Nearly everything that opens the breaker acts on one lever, which turns the trip half-shaft by 15°. Positions: x from the breaker's middle, z up from the half-shaft's axis.

The lever mounts on a flat of the 12 mm half-shaft, 4 mm in front of its axis, from x 16.2 to 51.

Pushed rearward: by the open button at x 28.5, z -16.
Pushed forward:
- shunt release, 4 mm rod: x 40, z 26
- undervoltage release, 10 mm: x -4, z 26
- trip actuator, 10 mm: x -84.5, z 35
- reset button's 18 mm collar on a 4 mm rod: x -63, z 39.

When reset, the lever's edge at z 43 must lift a pawl, 2.5 mm thick, at x 65.9.

Keep clear of the mechanism's left plate, which fills x 12 to 16 up to z 12, of the trip unit, which fills x -92 to -32 up to z 23, and of the closing paddle, which fills x 60 to 79 up to z 18 and stands higher beyond.

The actuator pushes with 46 N. Indoors; 1,200 a year.

Five things push this lever at five places, but all across the same plane. So it is one flat plate, 3 mm thick, laser-cut without bends. Two M4 screws, 16 mm apart, hold it on the half-shaft's flat.

A foot reaches down to z -22 for the open button. The releases push above the axis from behind, so every one of them turns the shaft the same way.

The long arm to the actuator starts at z 14, 2 mm above the mechanism's left plate, and steps up to z 25 at x -30, which takes it over the trip unit with 2 mm to spare. Under the reset rod its top edge dips to z 34: the collar still catches it, and the rod passes 3 mm above.

On the right a narrow tab at z 36 to 43 reaches over the closing paddle to the pawl.

The arm's root at x 25 is 15 mm high and bends most: 46 × 109.5 / 22.5 mm³ = 224 MPa. Mild steel, which yields at 235, would leave no margin, so the plate is S355. It is zinc-plated.

CAD program (CadQuery, mm):

```python
"""Trip paddle. The open button pushes its foot; two releases, the trip actuator and the reset button's collar push its arm; its tab lifts the trip pawl."""

import cadquery as cq

MECH_X = 58
MECH_W = 84
MECH_L = MECH_X - MECH_W / 2
PADDLE_SPAN, PADDLE_SCREW_X = (-7, -4), (30, 46, 84)
TRIP_TAB = (36, 43)
ACTUATOR_AT = (-84.5, 295)

(low, high), end = TRIP_TAB, ACTUATOR_AT[0] - 5
corners = [(24, -22), (33, -22), (33, -6), (50.8, -6), (50.8, low), (70, low), (70, high), (43, high), (43, 29),
           (-13, 29), (-20, 36), (-52, 36), (-54, 34), (-72, 34), (-74, 36), (end, 36), (end, 25), (-30, 25), (-19, 14), (25, 14), (25, 6),
           (MECH_L + 0.4, 6), (MECH_L + 0.4, -6), (24, -6)]
rounded = [(24, -22), (33, -22), (50.8, -6), (70, low), (70, high), (43, high), (end, 36), (end, 25)]

paddle = (
    cq.Workplane("XZ", origin=(0, PADDLE_SPAN[1], 0))
    .polyline(corners)
    .close()
    .pushPoints([(x, 0) for x in PADDLE_SCREW_X[:2]])
    .circle(4.5 / 2)
    .extrude(PADDLE_SPAN[1] - PADDLE_SPAN[0])
    .edges("|Y")
    .filter(lambda e: (round(e.Center().x, 3), round(e.Center().z, 3)) in rounded)
    .fillet(2)
)

result = paddle
```
